Each of a window robot's two drive tracks needs a frame that holds wheels, gears and motor in line and closes the suction chamber over the belt; that makes 100,000 a year. From the belt's middle at axle height (x across, y along, z up), the belt is 18 wide, 31 high and 108.5 mm long, on a 4 mm drive shaft at y = 38.75 with bushes 4 x 8 x 4 and 3 x 6 x 4, and on 4 mm pins at y = 0 and -38.75; a 3 mm gear pin lies at y = 46.2, z = 10.2, and a 24.4 mm motor faces y = 62.5 at x = -26.3, z = 23.9, with a 6.45 mm boss and screws 17 mm apart. The chassis offers a seat at z = -9.5, screws at (0, ±59.7) and 2.2 mm dowels at (4.8, ±59.7), whose spacing may be 0.44 mm out. Round the belt's opening its floor lies at z = -10.5, with a 1.5 mm foam gasket for the frame's rim. A gear cover, which holds the gear pin's outer end, meets the frame at x = -12.8; its two 2.6 mm screws run along x at (y, z) = (32.7, 21.5) and (54, -5.3), into bosses that reach out to x = -30.5. Over one of the two tracks the main board rests on the frame, with its underside at z = 22. Peak wheel torque is 0.6 N m, and gear teeth push with 71 N.

Gear centres must hold under 71 N, so I use glass-filled nylon, PA6-GF30. Moulding puts every bore but the gear pin's outer one in one piece, with slides for the two sides and the motor's seat.

The frame is a hood over the belt with 2.2 mm walls, open towards the chassis. That makes it the chamber's lid as well as the bearing carrier. A thicker plate on the gear side continues into a 2 mm wall for the motor.

The bushes press into seats of 7.92 and 5.94 mm, each with a shoulder behind. The gear pin presses 3.8 mm deep into a low boss.

At the gear end a round 2.35 mm hole fits the dowel and places the unit. At the other end the hole is a slot, 3.15 mm long, which gives 0.475 mm each way against the 0.44 mm error and still sets the heading.

The model, in CadQuery:

```python
"""Track frame."""

from math import cos, radians, sin, tan
import cadquery as cq

SINK = 3.5
DRAFT = 0.6
LEAD_IN = 0.3
FILLED_PILOT = 2.3
CLEAR = 2.9
BOSS = 5.6
SIDES = (-1, 1)
RIB = 1.2
BELT_D = 31
AXLE_Y = 38.75
AXLE_Z = SINK + BELT_D / 2
PIN_AXLES = (-AXLE_Y, 0)
HOOD_Z, HOOD_TOP, HOOD_HALF, HOOD_END, HOOD_WALL, GEAR_FACE = -9.5, 18.5, 12.4, 57.2, 2.2, -12.8
BUSH_HALF = 15
IDLER_HALF = 14
TRACK_SCREW_Y = 59.7
DOWEL_X, DOWEL_D, DOWEL_L, DOWEL_PLAY = 4.8, 2.2, 3, 0.15
SEAT_SLOT = 0.8
SPUR_M = 0.6
PINION_Z = 12
OUTPUT_Z = 30
MESH_ANGLE = 54
WORM_M = 0.5
WORM_WHEEL_Z = 44
WORM_PITCH_D = 5.4
WORM_X = -26.3
WORM_WHEEL_W = 5
CLUSTER_L = 13.8
CLUSTER_Y = AXLE_Y + SPUR_M * (PINION_Z + OUTPUT_Z) / 2 * cos(radians(MESH_ANGLE))
CLUSTER_Z = SPUR_M * (PINION_Z + OUTPUT_Z) / 2 * sin(radians(MESH_ANGLE))
WORM_Z = CLUSTER_Z + (WORM_M * WORM_WHEEL_Z + WORM_PITCH_D) / 2
MOTOR_Y = 62.5
MOTOR_WALL_Y = 60.5
MOTOR_D = 24.4
MOTOR_BOSS = 6.45
MOTOR_SCREWS = 17
COVER_Y = 27.2
COVER_Z1 = 29.7
COVER_X = -32
COVER_WALL = 1.5
COVER_SCREWS = [(32.7, 21.5), (54, -5.3)]
GEAR_PIN_X, GEAR_PIN_L = -31, 20
BOARD_Z = 41

UPRIGHT = cq.Plane.named("XY")
SIDEWAYS = cq.Plane.named("YZ")  # x along y, y up, z along the axles
FACING = cq.Plane((WORM_X, 0, WORM_Z), (-1, 0, 0), (0, 1, 0))  # y up, z toward the rear


def outline(*corners):
    """A sketch through corners (x, y) or (x, y, radius)."""
    points = [c[:2] for c in corners]
    sketch = cq.Sketch().polygon(points + points[:1])
    for x, y, r in [c for c in corners if len(c) == 3]:
        sketch = sketch.vertices(cq.selectors.NearestToPointSelector((x, y, 0))).fillet(r).reset()
    return sketch


def prism(plane, sketch, z0, z1):
    """Extrudes a sketch from z0 to z1 along the plane's normal."""
    return cq.Workplane(plane).workplane(offset=z0).placeSketch(sketch).extrude(z1 - z0)


def boss(plane, at, d, z0, z1, draft=DRAFT):
    """A round boss that is d across at z0, and narrows toward z1 by the draft."""
    height = abs(z1 - z0)
    start = plane.toWorldCoords((at[0], at[1], z0))
    axis = plane.zDir * (1 if z1 > z0 else -1)
    if draft:
        solid = cq.Solid.makeCone(d / 2, d / 2 - height * tan(radians(draft)), height, start, axis)
    else:
        solid = cq.Solid.makeCylinder(d / 2, height, start, axis)
    return cq.Workplane(obj=solid)


def bore(plane, at, d, z0, z1, draft=0, lead=LEAD_IN):
    """The tool for a hole from its mouth at z0 to z1, with a lead-in."""
    tool = boss(plane, at, d, z0, z1, draft)
    if lead:
        tool = tool.union(boss(plane, at, d + 2 * lead, z0, z0 + (lead + 0.1) * (1 if z1 > z0 else -1), 45))
    return tool


def hood_side(less):
    end, top = HOOD_END - less, HOOD_TOP - less
    return outline((-end, HOOD_Z), (end, HOOD_Z), (end - 0.3, top, top - 0.5), (0.3 - end, top, top - 0.5))


def hood_room():
    half = HOOD_HALF - HOOD_WALL
    ends = outline((-half, HOOD_Z), (half, HOOD_Z), (half - 0.3, HOOD_TOP), (0.3 - half, HOOD_TOP))
    return prism("YZ", hood_side(HOOD_WALL), -half, half).intersect(prism("XZ", ends, -HOOD_END, HOOD_END))


inner, wall_top = HOOD_HALF - HOOD_WALL, WORM_Z + MOTOR_D / 2
cluster_end = WORM_X - WORM_WHEEL_W / 2 + CLUSTER_L + 0.2

frame = prism("YZ", hood_side(0), GEAR_FACE, HOOD_HALF).intersect(
    prism("XZ", outline((GEAR_FACE, HOOD_Z), (HOOD_HALF, HOOD_Z), (HOOD_HALF - 0.3, HOOD_TOP), (GEAR_FACE, HOOD_TOP)), -HOOD_END, HOOD_END)
)

# the plate that carries gears and motor
plate = prism(
    "YZ",
    outline(
        (COVER_Y - 0.8, HOOD_Z),
        (MOTOR_Y, HOOD_Z),
        (MOTOR_Y, wall_top),
        (MOTOR_WALL_Y - 2, wall_top),
        (MOTOR_WALL_Y - 9, COVER_Z1 + 0.3),
        (COVER_Y - 0.3, COVER_Z1 + 0.3, 6),
    ),
    GEAR_FACE,
    -inner,
).intersect(
    prism("XZ", outline((GEAR_FACE, HOOD_Z), (-inner, HOOD_Z), (-inner - 0.5, wall_top), (GEAR_FACE, wall_top)), -MOTOR_Y, 0)
)
frame = frame.union(plate)

# the motor's wall
motor_wall = prism(
    "XY",
    outline((COVER_X - 1, MOTOR_WALL_Y + 0.05), (GEAR_FACE, MOTOR_WALL_Y - 0.15), (GEAR_FACE, MOTOR_Y), (COVER_X - 1, MOTOR_Y)),
    HOOD_Z,
    wall_top,
).intersect(
    prism("XZ", outline((COVER_X - 1, HOOD_Z), (GEAR_FACE, HOOD_Z), (GEAR_FACE, wall_top), (COVER_X - 1, wall_top, 5)), -MOTOR_Y, 0)
)
frame = frame.union(motor_wall)

for s, more in zip(SIDES, (SEAT_SLOT / 2, 0)):
    frame = frame.union(boss(UPRIGHT, (0, s * TRACK_SCREW_Y), BOSS, HOOD_Z, HOOD_Z + 9))
    frame = frame.union(
        cq.Workplane("XY", origin=(0, s * (TRACK_SCREW_Y - 2.7), HOOD_Z)).rect(2.4, 2.5).extrude(8, taper=DRAFT)
    )
    # lug for the chassis's dowel
    frame = frame.union(
        cq.Workplane("XY", origin=(DOWEL_X / 2 + 1.2, s * (TRACK_SCREW_Y - 0.8 + more / 2), HOOD_Z))
        .placeSketch(cq.Sketch().rect(DOWEL_X + 2.4, 6.4 + more).vertices().fillet(1))
        .extrude(DOWEL_L - 0.5, taper=DRAFT)
    )
    # rests for the main board
    frame = frame.union(
        cq.Workplane("XY", origin=(-2, s * 9, HOOD_TOP))
        .rect(RIB + 0.4, 5)
        .extrude(BOARD_Z - AXLE_Z - HOOD_TOP, taper=DRAFT)
    )

frame = frame.union(boss(SIDEWAYS, (AXLE_Y, 0), 12, GEAR_FACE, -BUSH_HALF, 1))
frame = frame.union(boss(SIDEWAYS, (AXLE_Y, 0), 10, inner + 1, BUSH_HALF, 1))
for y in PIN_AXLES:
    frame = frame.union(boss(SIDEWAYS, (y, 0), 8.4, GEAR_FACE, -IDLER_HALF, 1))
    frame = frame.union(boss(SIDEWAYS, (y, 0), 8.4, inner + 1, IDLER_HALF, 1))
frame = frame.union(boss(SIDEWAYS, (CLUSTER_Y, CLUSTER_Z), 7, GEAR_FACE, cluster_end, 1))
for at in COVER_SCREWS:
    frame = frame.union(boss(SIDEWAYS, at, BOSS + 0.2, GEAR_FACE, COVER_X + COVER_WALL))
    frame = frame.cut(bore(SIDEWAYS, at, CLEAR, COVER_X + COVER_WALL, COVER_X + 5, DRAFT))
    frame = frame.cut(bore(SIDEWAYS, at, FILLED_PILOT, COVER_X + 5, GEAR_FACE - 1.5, DRAFT, 0.2))

frame = frame.cut(hood_room())

# seats for the two bushes, each with a shoulder
frame = frame.cut(bore(SIDEWAYS, (AXLE_Y, 0), 7.92, -BUSH_HALF, 4 - BUSH_HALF))
frame = frame.cut(bore(SIDEWAYS, (AXLE_Y, 0), 5, 4 - BUSH_HALF, 0, lead=0))
frame = frame.cut(bore(SIDEWAYS, (AXLE_Y, 0), 5.94, BUSH_HALF, BUSH_HALF - 4))
frame = frame.cut(bore(SIDEWAYS, (AXLE_Y, 0), 4, BUSH_HALF - 4, 0, lead=0))
for y in PIN_AXLES:
    frame = frame.cut(bore(SIDEWAYS, (y, 0), 3.94, -IDLER_HALF, 0))
    frame = frame.cut(bore(SIDEWAYS, (y, 0), 3.94, IDLER_HALF, 0))
frame = frame.cut(bore(SIDEWAYS, (CLUSTER_Y, CLUSTER_Z), 2.98, cluster_end, GEAR_PIN_X + GEAR_PIN_L))

frame = frame.cut(bore(FACING, (0, 0), MOTOR_BOSS + 0.1, MOTOR_Y, MOTOR_WALL_Y - 0.2))
for s in SIDES:
    frame = frame.cut(bore(FACING, (0, s * MOTOR_SCREWS / 2), 3.3, MOTOR_Y, MOTOR_WALL_Y - 0.2, lead=0))
    frame = frame.cut(bore(UPRIGHT, (0, s * TRACK_SCREW_Y), FILLED_PILOT, HOOD_Z, HOOD_Z + 7.7, DRAFT))

# the round hole places the unit, and the slot sets its heading
dowel_hole = DOWEL_D + DOWEL_PLAY
frame = frame.cut(bore(UPRIGHT, (DOWEL_X, TRACK_SCREW_Y), dowel_hole, HOOD_Z, HOOD_Z + DOWEL_L - 0.5))
for width, depth, draft in ((dowel_hole, DOWEL_L - 0.5, 0), (dowel_hole + 2 * LEAD_IN, LEAD_IN + 0.1, 45)):
    frame = frame.cut(
        cq.Workplane("XY", origin=(DOWEL_X, -TRACK_SCREW_Y, HOOD_Z))
        .slot2D(SEAT_SLOT + width, width, 90)
        .extrude(depth, taper=draft)
    )

result = frame
```
